Inside our melter's console, instruments sit just ahead of and above a tank at 170 °C. We need something between them, so that the fan's cool air stays on the instruments' side.

Take heights from the console floor's upper face and depths from the cabinet's front. The side walls are 386 mm apart. The console roof's outer face starts at depth 0, height 96, and slopes up at 30 degrees; instruments reach 69 mm below it, measured square. The insulation round the tank's sides begins at depth 185; that on its cover begins at 189 and tops out at 105.5. The filling chute starts at depth 342. A strip of steel floor between depths 140 and 184 is free to stand on; just ahead of it are the heads of two screws that hold the console down. Its two 10 mm holes at depth 166 only clear screw heads underneath, and may be covered. Nothing loads the part but its own weight. One per machine, 60 a year.

The free space is a bent gap: upright in front of the tank, then sloping back between insulation and instruments. A single sheet folded to that line fills the job. It is 1.5 mm DC01, laser cut and bent, then coated together with the console that it is welded into.

A 20 mm foot lies on the floor strip. The sheet rises at depth 172, about 12 mm ahead of the side insulation, then turns back at 30 degrees, parallel to the roof. Its middle runs 79 mm below the roof's outer face, which leaves about 10 mm to the longest instruments and some 7 mm of height over the front edge of the cover's insulation.

It stops at depth 330, 12 mm short of the chute, and is 384 mm wide, so it drops between the walls with 1 mm each side. It doesn't seal: some warm air can pass at the upper end.

The part in build123d (millimetres):

```python
"""Heat shield. x counts from the cabinet's middle, y from its front, and z from the ground: the console floor's upper face is at z = 616."""

import math
from build123d import *

Z = Vector(0, 0, 1)


def outline_of(points):
    """A face within points (u, v); (u, v, radius) is a rounded corner."""
    with BuildSketch() as outline:
        Polygon(*[p[:2] for p in points], align=None)
        for u, v, radius in [p for p in points if len(p) == 3]:
            fillet(outline.vertices().sort_by_distance((u, v, 0))[0], radius)
    return outline.sketch


def prism(plane, points, length, mode=Mode.ADD):
    extrude(plane * outline_of(points), length, dir=plane.z_dir, mode=mode)


def folded(plane, line, t, length):
    """Sheet of thickness t along a middle line of (u, v); (u, v, inside radius) is a bend."""
    sides = []
    for side in (1, -1):
        for k, point in list(enumerate(line))[::side]:
            here = Vector(point[:2])
            before = (here - Vector(line[k - 1][:2])).normalized() if k else None
            after = (Vector(line[k + 1][:2]) - here).normalized() if k < len(line) - 1 else before
            before = after if before is None else before
            spot = here + Z.cross(before + after) * (side * t / 2 / (1 + before.dot(after)))
            inside = before.cross(after).Z * side > 0
            sides.append((spot.X, spot.Y, *[r if inside else r + t for r in point[2:]]))
    prism(plane, sides, length)


def across(x):
    """The plane at x in which u is y and v is z."""
    return Plane.YZ.offset(x)


SEAM_Z = 610
CREASE_Z = 712
SLOPE = 30
DECK_T = 6
SHIELD_W, SHIELD_T, SHIELD_Y, SHIELD_DEPTH = 384, 1.5, (152, 172, 330), 79  # it parts the instruments and their cool air from the tank
RISE = math.tan(math.radians(SLOPE))
SHIELD_FOOT, SHIELD_START = SEAM_Z + DECK_T + SHIELD_T / 2, CREASE_Z - SHIELD_DEPTH / math.cos(math.radians(SLOPE))
SHIELD_LINE = [(SHIELD_Y[0], SHIELD_FOOT), (SHIELD_Y[1], SHIELD_FOOT, SHIELD_T), (SHIELD_Y[1], SHIELD_START + SHIELD_Y[1] * RISE, SHIELD_T), (SHIELD_Y[2], SHIELD_START + SHIELD_Y[2] * RISE)]

with BuildPart() as shield:
    folded(across(-SHIELD_W / 2), SHIELD_LINE, SHIELD_T, SHIELD_W)

result = shield.part
```
